- Closes the left end of a roll-up screen's base and holds the fixed rod of its spring roller against turning.
- Datum: roller axis, y across the base, z up.
- Rod: ends in a flat tang 11.8 wide and 2.4 thick, lying level on the axis. It brings up to 0.4 N m of spring torque and about 20 N of weight.
- Base and cover: ports for 3.5 mm tapping screws at (±106, −27.9), (±32.5, −15.2) and (±31.9, +16.3). The base is 235 wide, from z = −34.5 under the roller (−31.5 elsewhere) to the arch top at +33.5.
- End cap: its skirt runs 1 mm outside the base's outline and round a lug 5 mm deep under each lower corner. The cap is pulled off by hand and held by three 10 mm magnets at (−82, −22.5), (0, 20.5) and (80, −20.5).
- The skirt locates on this part. Room under the cap: 9 mm.
- Indoors, damp wiping.
- 10,000 a year.

The magnets settle the material: the plate has to be steel. I take DC01 sheet, 1.5 mm thick, blanked and pierced in one tool and zinc plated against damp.

The tang's torque acts as a couple across its width, 400 / 11.8 = 34 N at each edge, which 1.5 mm of steel carries easily. The slot is 12.6 × 2.8 mm, so the tang drops in with 0.4 mm of play in its thickness.

The outline follows the base and the two corner lugs and stands 0.7 mm proud of them. That leaves 0.3 mm to the cap's skirt, close enough to locate it and loose enough to pull off.

Four screw holes are round, 3.9 mm for the 3.5 mm screws. The outer two are 212 mm apart, where errors of the long section add up, so they are slots 5.2 mm wide.

The part in CadQuery (millimetres):

```python
"""Tang plate: the left end plate, with the slot that holds the rod's tang.

Here x runs across the base (the brief's y) and y runs up (the brief's z), from an origin 42.5 mm below the roller axis.
z = 0 is the outer face, toward the cap.
"""

from math import cos, radians, sin, tan
import cadquery as cq

SIDES = (-1, 1)
SLIP_PLAY = 0.4
BODY_WALL = 2.3
HALF_DEPTH, FLOOR_Z, DECK_Z, NOSE_Z, APRON_SLOPE = 117.5, 11, 51, 24.5, 9
ARCH_Z, ARCH_R, ARCH_BLEND = 28, 48, 9
COVER_ANGLE = 136
BEAD_R = 3.6
AXIS_Z = 42.5
TROUGH_R = 34.5
PORT_D = 2.7
FLOOR_PORT_Y, TROUGH_PORT_ANGLES, COVER_PORT_ANGLE = 106, (205, 335), 44
LUG_Y, LUG_Z, LUG_R = 86, 6, 4
PLATE_T, PLATE_PROUD, SCREW_HOLE, SCREW_SLOT = 1.5, 0.7, 3.9, 5.2  # the outer screws sit in slots
AXLE_D = 6
TANG_T = 0.4 * AXLE_D
TANG_W = 1.96 * AXLE_D

# the body with a lug at each lower corner: (x, y) or (x, y, radius)
BODY_OUTLINE = [(-HALF_DEPTH, LUG_Z, 2 * LUG_R), (-(LUG_Y + 3), LUG_Z, LUG_R), (-(LUG_Y - 1.5), FLOOR_Z, LUG_R),
                (LUG_Y - 1.5, FLOOR_Z, LUG_R), (LUG_Y + 3, LUG_Z, LUG_R), (HALF_DEPTH, LUG_Z, 2 * LUG_R),
                (HALF_DEPTH, 28.5, 11), (93, 32, 6), (81.5, DECK_Z, 5),
                (0, DECK_Z), (0, NOSE_Z + HALF_DEPTH * tan(radians(APRON_SLOPE))), (-HALF_DEPTH, NOSE_Z, 8)]


def polar(r, angle, z=0):
    return r * cos(radians(angle)), z + r * sin(radians(angle))


BODY_PORTS = [*[(s * FLOOR_PORT_Y, FLOOR_Z + BODY_WALL + PORT_D / 2) for s in SIDES],
              *[polar(TROUGH_R + PORT_D / 2, a, AXIS_Z) for a in TROUGH_PORT_ANGLES]]
COVER_PORTS = [polar(ARCH_R - BEAD_R, a, ARCH_Z) for a in (COVER_PORT_ANGLE, COVER_ANGLE)]
SCREWS = BODY_PORTS + COVER_PORTS


def rounded(body, corners):
    """Fillet the upright edge nearest to each corner (x, y, radius)."""
    for c in corners:
        if len(c) > 2:
            corner = cq.selectors.NearestToPointSelector((c[0], c[1], PLATE_T / 2))
            body = body.edges("|Z").edges(corner).fillet(c[2])
    return body


def silhouette():
    """The base seen from its end, with a lug at each corner."""
    body = cq.Workplane("XY").polyline([c[:2] for c in BODY_OUTLINE]).close().extrude(PLATE_T)
    arch = (
        cq.Workplane("XY")
        .moveTo(-ARCH_R, ARCH_Z)
        .threePointArc((0, ARCH_Z + ARCH_R), (ARCH_R, ARCH_Z))
        .close()
        .extrude(PLATE_T)
    )
    belly = (
        cq.Workplane("XY")
        .moveTo(-TROUGH_R, AXIS_Z)
        .threePointArc((0, AXIS_Z - TROUGH_R), (TROUGH_R, AXIS_Z))
        .close()
        .extrude(PLATE_T)
    )
    shape = rounded(body, BODY_OUTLINE).union(arch).union(belly)
    return rounded(shape, [
        (-14, FLOOR_Z, ARCH_BLEND),  # belly to floor
        (14, FLOOR_Z, ARCH_BLEND),
        (-47, 36, ARCH_BLEND),  # arch to apron
        (42, DECK_Z, LUG_R),  # arch to deck
    ])


plate = (
    silhouette()
    .faces(">Z")
    .wires()
    .toPending()
    .offset2D(PLATE_PROUD)
    .extrude(-PLATE_T, combine=False)
)

slots = cq.Workplane("XY").pushPoints(SCREWS[:2]).slot2D(SCREW_SLOT, SCREW_HOLE).extrude(PLATE_T)
holes = cq.Workplane("XY").pushPoints(SCREWS[2:]).circle(SCREW_HOLE / 2).extrude(PLATE_T)
tang_slot = (
    cq.Workplane("XY", origin=(0, AXIS_Z, 0))
    .rect(TANG_W + 2 * SLIP_PLAY, TANG_T + SLIP_PLAY)
    .extrude(PLATE_T)
    .edges("|Z")
    .fillet(0.4)
)

result = plate.cut(slots).cut(holes).cut(tang_slot)
```
